The camera cradle of a drone swings about a level tilt axis, and a side piece at each end links the pivot to the tray below. Measure from the tilt axis, with the camera level.

The pivot's hub lies flat against the piece, with three M3 threads at radius 9, one of them straight up. Two 12 mm tubes that carry the tray butt against the other face. Their M3 end threads are 63 mm below the axis and 22 mm either side. A video cable leaves through one of the pair, 44 mm below the axis, in a grommet made for a 6 mm hole in a 3 mm panel.

Nothing may reach further than 78 mm from the axis, because a piece that long comes within 1 mm of the ground when the roll is at its stop. A hard landing loads each piece with 24 N. If the camera is held fast, the drive can twist one with 2.7 N m. Make 120 a year.

The grommet sets the thickness at 3 mm, and everything else is a hole in a flat piece, so I rout it from phenolic laminate.

The outline widens from about 28 mm near the top to 59 mm near the bottom, following the load from one pivot to two tubes. The lower corners are rounded to 7.5 mm about points close to the tube screws. That keeps the furthest edge 74 mm from the axis, inside the 78 allowed.

If the camera is held, the drive's torque passes through three screws: 2.7 / (3 × 0.009) = 100 N each. On a 3 mm screw in 3 mm sheet that is 11 MPa, which laminate bears easily. The landing load is far smaller.

Two slots, each 26 × 11 mm, take out material above and below the cable hole. Both cheeks have that hole, so one piece fits either side.

CAD program (build123d, mm):

```python
"""Tilt cheek. About the tilt axis."""

import math
from build123d import *

THICK = 3
M3_FREE = 3.4
TILT_Z = 115
HUB_SCREW_R = 9
CROSS_Y = 22
CROSS_Z = 52
CHEEK_RIM = 7.5
VIDEO_HOLE = 6
VIDEO_DROP = 44
SIDES = (-1, 1)


def polar(r, angle):
    return r * math.cos(math.radians(angle)), r * math.sin(math.radians(angle))


HUB_SCREWS = [polar(HUB_SCREW_R, 90 + 120 * k) for k in range(3)]


def outline(points, radius):
    """A polygon with rounded corners."""
    with BuildSketch() as shape:
        with BuildLine():
            Polyline(*points, close=True)
        make_face()
        fillet(shape.vertices(), radius)
    return shape.sketch


def both_sides(points):
    return [*points, *[(-x, y) for x, y in reversed(points)]]


def pierce(points, d):
    """Round holes in the sketch being drawn."""
    with Locations(*points):
        Circle(d / 2, mode=Mode.SUBTRACT)


drop = CROSS_Z - TILT_Z
with BuildPart() as cheek:
    with BuildSketch():
        add(outline(both_sides([(CROSS_Y + CHEEK_RIM + 1.8, drop - CHEEK_RIM), (13, 15)]), CHEEK_RIM))
        with Locations((0, -27), (0, drop + 3)):
            SlotOverall(26, 11, mode=Mode.SUBTRACT)
        pierce([(0, -VIDEO_DROP)], VIDEO_HOLE)
        pierce(HUB_SCREWS + [(s * CROSS_Y, drop) for s in SIDES], M3_FREE)
    extrude(amount=THICK)

result = cheek.part
```
